Two suction cups rise through a table to take a flat carton blank. This piece joins their stems to the cylinder that lifts them. Measure from the middle of the cylinder's tool plate, on its upper face.

- Tool plate: 81 × 30, four M5 threads at x ±35, y ±9. Thrust 188 N.
- Stems: 10 mm across, M5 studs 7 long, at x −35 and 29, y 6. A spare position is wanted at x −3, y 6.
- At the top of the stroke a 16 mm shaft lies across above, along x. It covers y −23 to −7, and its underside is 9 above the tool plate.
- The blank weighs 30 g.
- Dry indoor air with paper dust.

We need 60 a year.

The shaft overhead decides this part. Only 9 mm is free, and the cup studs want 7 mm of thread. I make the bar 8 mm thick, which holds the full stud. With a flat top it would pass 1 mm under the shaft at the nominal stroke. That is too little: the stroke of such a cylinder may be up to 1.5 mm long, and a flat bar would then strike the shaft by 0.5 mm. So its top is milled 1.5 mm lower from the front edge to y −2, and the front screws are countersunk from that lower face. This leaves 1 mm at the longest stroke, and the full 8 mm under the stems.

A cap head on the front screws would strike the shaft, so those are countersunk M5.

I use only the two front threads of the tool plate. The stem at x −35 stands right over one rear thread, and the stem at x 29 leaves no room for a head at the other. Two M5 screws are ample for the cups and a 30 g blank.

The outline is a plain 84 × 30 rectangle with 4 mm corners, milled from 6061 plate, which is light on a slide that reverses every cycle. The bar lies flat on the tool plate, so the cylinder's thrust hardly bends it. Three M5 threads take the two stems and the spare.

CAD program (build123d, mm):

```python
"""Lower bar."""

from build123d import *

GUIDED = {  # compact guided cylinders (MGPM pattern), by bore
    16: dict(w=64, t=33, body=33, gap=5, plate=(62, 25, 8), rod=10, rods=46, front=(54, 16), side=24, bolt=4, rear=(38, 22), port="M5"),
    20: dict(w=83, t=36, body=37, gap=6, plate=(81, 30, 10), rod=12, rods=54, front=(70, 18), side=28, bolt=5, rear=(44, 24), port="G1/8"),
    25: dict(w=93, t=42, body=62, gap=6, plate=(91, 38, 10), rod=16, rods=64, front=(78, 26), side=34, bolt=5, rear=(50, 30), port="G1/8"),  # with air cushions
}
ARM_W = 84
BAR_T = 8
RELIEF_Y, RELIEF_T = -2, 1.5  # from the front edge to this y the top lies so much lower, to pass under the shaft at the longest stroke
LOWER_AT, LOWER_CUPS, LOWER_V, LOWER_SPARE = (72, 5), (37, 101), 11, (69,)
CLEAR = {3: 3.4, 4: 4.5, 5: 5.5, 6: 6.6, 8: 9, 10: 11}
Z = Vector(0, 0, 1)
ADD, CUT = Mode.ADD, Mode.SUBTRACT
ON_BASE = (Align.CENTER, Align.CENTER, Align.MIN)


def seat(point, way=Z, across=None):
    """A place at point, with its z along way and its x along across."""
    return Plane(Vector(point), x_dir=across, z_dir=way).location


def lift(points, z):
    return [(x, y, z) for x, y in points]


def corners(dx, dy):
    return [(a * dx / 2, b * dy / 2) for a in (-1, 1) for b in (-1, 1)]


def brick(x0, x1, y0, y1, z0, z1, mode=ADD):
    with Locations(((x0 + x1) / 2, (y0 + y1) / 2, (z0 + z1) / 2)):
        Box(abs(x1 - x0), abs(y1 - y0), abs(z1 - z0), mode=mode)


def pegs(points, way, d, length, mode=ADD):
    with Locations(*[seat(p, way) for p in points]):
        Cylinder(d / 2, length, align=ON_BASE, mode=mode)


def drill(points, way, d, depth):
    pegs(points, way, d, depth, CUT)


def countersink(points, way, d, depth):
    """For ISO 10642 heads."""
    drill(points, way, CLEAR[d], depth)
    with Locations(*[seat(p, way) for p in points]):
        Cone(1.12 * d, d / 2, 0.62 * d, align=ON_BASE, mode=CUT)


with BuildPart() as bar:
    with BuildSketch():
        RectangleRounded(ARM_W, 30, 4)
    extrude(amount=BAR_T)
    brick(-ARM_W, ARM_W, -30, RELIEF_Y, BAR_T - RELIEF_T, 2 * BAR_T, CUT)
    countersink(lift(corners(*GUIDED[20]["front"]), BAR_T - RELIEF_T)[::2], -Z, 5, BAR_T - RELIEF_T)
    drill([(u - LOWER_AT[0], LOWER_V - LOWER_AT[1], 0) for u in LOWER_CUPS + LOWER_SPARE], Z, 5, BAR_T)

result = bar.part
```
